Four legs carry a 10-litre glass bioreactor vessel above the bench. This part ties their feet together and keeps the unit upright. Measure from the vessel's axis and the bench top.

The legs are 10 mm rods at x = ±134, y = ±55 mm. Their feet lie 10 mm up and are tapped M6, 14 mm deep. A 2 mm rubber mat is glued flat underneath. On the mat, round the axis, sits a rubber bumper ring, 213.6 mm outside and 8 mm high. The vessel's dished glass bottom hangs down inside it to 5 mm above the bench.

Filled, the unit weighs 395 N, or about 100 N a leg. It may take 350 x 320 mm of bench. Steam at 121 °C, water and ethanol reach every face. We need 300 a year.

The base must hold four feet in one plane and leave the middle free for the glass. I cut it by laser from 8 mm 304 plate, which needs no tool at 300 a year and bears steam and ethanol.

The 214 mm opening takes the bumper ring with 0.2 mm of play all round. Without the opening the glass, which hangs 5 mm below the plate's top face, would strike steel. What remains is a frame at least 35 mm wide, 292 x 284 mm overall, whose edge lies 7 mm outside the legs.

The leg holes are drilled in a jig after cutting, because they set the legs' spacing. Each is 6.6 mm for an M6 screw from below, with a 13.6 mm countersink. The heads sink in, so nothing stands out towards the bench. The countersink is 3.5 mm deep and leaves 4.5 mm of straight hole. Tumbling takes off the cut edges' burrs, and passivating follows.

The part in CadQuery (millimetres):

```python
"""Base. z = 0 is its underside, which lies on the mat, 2 mm above the bench top."""

import cadquery as cq

BASE_T = 8
BASE_HOLE = 214
BASE_CORNER, BASE_KINK, BASE_FRONT = (146, 65), (90, 112), 142
LEG_X = 134
LEG_Y = 55
LEGS = [(sx * LEG_X, sy * LEG_Y) for sx in (-1, 1) for sy in (-1, 1)]

base = (
    cq.Workplane("XY")
    .moveTo(BASE_KINK[0], -BASE_KINK[1])
    .lineTo(BASE_CORNER[0], -BASE_CORNER[1])
    .lineTo(*BASE_CORNER)
    .lineTo(*BASE_KINK)
    .threePointArc((0, BASE_FRONT), (-BASE_KINK[0], BASE_KINK[1]))
    .lineTo(-BASE_CORNER[0], BASE_CORNER[1])
    .lineTo(-BASE_CORNER[0], -BASE_CORNER[1])
    .lineTo(-BASE_KINK[0], -BASE_KINK[1])
    .threePointArc((0, -BASE_FRONT), (BASE_KINK[0], -BASE_KINK[1]))
    .close()
    .extrude(BASE_T)
    .edges("|Z and (<X or >X)")
    .fillet(3)
)

base = base.faces("<Z").workplane(origin=(0, 0, 0)).hole(BASE_HOLE)
base = (
    base.faces("<Z")
    .workplane(origin=(0, 0, 0))
    .pushPoints(LEGS)
    .cskHole(6.6, 6.6 + 2 * 3.5, 90)  # ISO 10642 M6 from below
)

result = base
```
